This is the outer face of a plug-in point on busbar trunking, 32,000 a year: it must keep a 12 mm test finger out even with the shutter behind it open, and survive knocks in a workshop. Heights count from the bars' middle plane, other positions from the outlet's centre, x along the run. It shows through a 56.6 x 128.6 mm window in sheet lying from 30 to 31 mm, and is fixed for good to a plastic deck, 2.5 mm thick with its top at 28 mm, through 3.2 mm holes at (±31, ±46). Between them a shutter, 51.4 x 113.1 x 3 mm, slides 11 mm across the run. Jaws pass at x = 3, y = -34.5, -11.5, 11.5, 34.5 and 57.5 through 22 x 9 mm; a 4.2 x 14 mm blade arrives at (-17, 46), up to 0.8 mm off sideways. A box floor at 36 mm presses 4 mm foam on it with 18 N.

Knocks and live parts close behind call for a tough, flame-retardant plastic, so I mould it in polycarbonate.

It is a shallow lid with a flange. The 56 x 128 mm block fills the window with 0.3 mm all round, and chamfered edges lead it in. The 2 mm flange fills the space between deck and sheet and reaches 5.5 mm under the sheet at each end, so the plate can't be pulled out. Four 3 mm studs go through the deck and are heat-staked behind it, which makes the outlet one unit before it is built in.

The hollow is 52 x 124.2 mm and 3.5 mm deep. That gives the shutter 0.5 mm in height and its 11 mm of travel, with the end walls as stops.

The outer face stands at 33.5 mm, so the foam is squeezed from 4 to 2.5 mm. Jaw slots 9 mm wide stop a 12 mm finger. The blade's slot opens into a funnel 16.8 mm wide, which catches a 14 mm blade up to 1.4 mm off.

The model, in CadQuery:

```python
"""Outlet plate."""

import cadquery as cq

DRAFT = 0.6
SIDES = (-1, 1)
HALF_H = 31
SHEET = 1
INSIDE = HALF_H - SHEET
PITCH = 23
POLES = [(n - 1.5) * PITCH for n in range(5)]  # L1, L2, L3, N, PE
PAD_L, PAD_W, PAD_TOP, WALL = 56, 128, 33.5, 2
DECK = 28
DECK_T = 2.5
SUPPORT_L = 72
SUPPORT_W = 133
JAW_X, SLOT_L, SLOT_W = 3, 22, 9
BLADE_X = -17
BLADE_Y = 46
BLADE_T = 4.2
BLADE_W = 14
STAKE_D, PLATE_STAKES = 3, [(31 * a, 46 * b) for a in SIDES for b in SIDES]


def pad(length, width, z0, z1, r):
    """A moulded block with rounded corners that narrows from z0 to z1."""
    outline = cq.Sketch().rect(length, width).vertices().fillet(r)
    return cq.Workplane(origin=(0, 0, z0)).placeSketch(outline).extrude(z1 - z0, taper=DRAFT)


BLADE_SLOT = (BLADE_T + 0.8, BLADE_W + 0.6)

flange = pad(SUPPORT_L - 2 * WALL - 0.4, SUPPORT_W, DECK, INSIDE, r=1)  # flange under the shell
part = flange.union(pad(PAD_L, PAD_W, DECK, PAD_TOP, r=2))
part = part.faces(">Z").edges().chamfer(1)  # leads it into the shell's window

cavity = (
    cq.Workplane(origin=(0, 0, DECK))
    .rect(PAD_L - 2 * WALL, PAD_W - 2 * WALL + 0.2)
    .extrude(PAD_TOP - WALL - DECK, taper=DRAFT)
)
jaw_slots = (
    cq.Workplane(origin=(0, 0, PAD_TOP - WALL))
    .pushPoints([(JAW_X, y) for y in POLES])
    .rect(SLOT_L, SLOT_W)
    .extrude(WALL)
    .edges("|Z")
    .fillet(0.5)
)
blade_slot = (
    cq.Workplane(origin=(BLADE_X, BLADE_Y, PAD_TOP - WALL))
    .rect(*BLADE_SLOT)
    .extrude(WALL)
)
funnel = (
    cq.Workplane(origin=(BLADE_X, BLADE_Y, PAD_TOP))
    .rect(BLADE_SLOT[0] + 2.2, BLADE_SLOT[1] + 2.2)
    .extrude(-WALL, taper=35)
)
part = part.cut(cavity).cut(jaw_slots).cut(blade_slot).cut(funnel)

# Studs with their heat-staked heads hold the outlet together
head_d, head_h = 1.5 * STAKE_D, 1.2
studs = (
    cq.Workplane(origin=(0, 0, DECK))
    .pushPoints(PLATE_STAKES)
    .circle(STAKE_D / 2)
    .extrude(-DECK_T, taper=DRAFT)
)
heads = (
    cq.Workplane(origin=(0, 0, DECK - DECK_T))
    .pushPoints(PLATE_STAKES)
    .circle(head_d / 2)
    .extrude(-head_h, taper=DRAFT)
)

result = part.union(studs).union(heads)
```
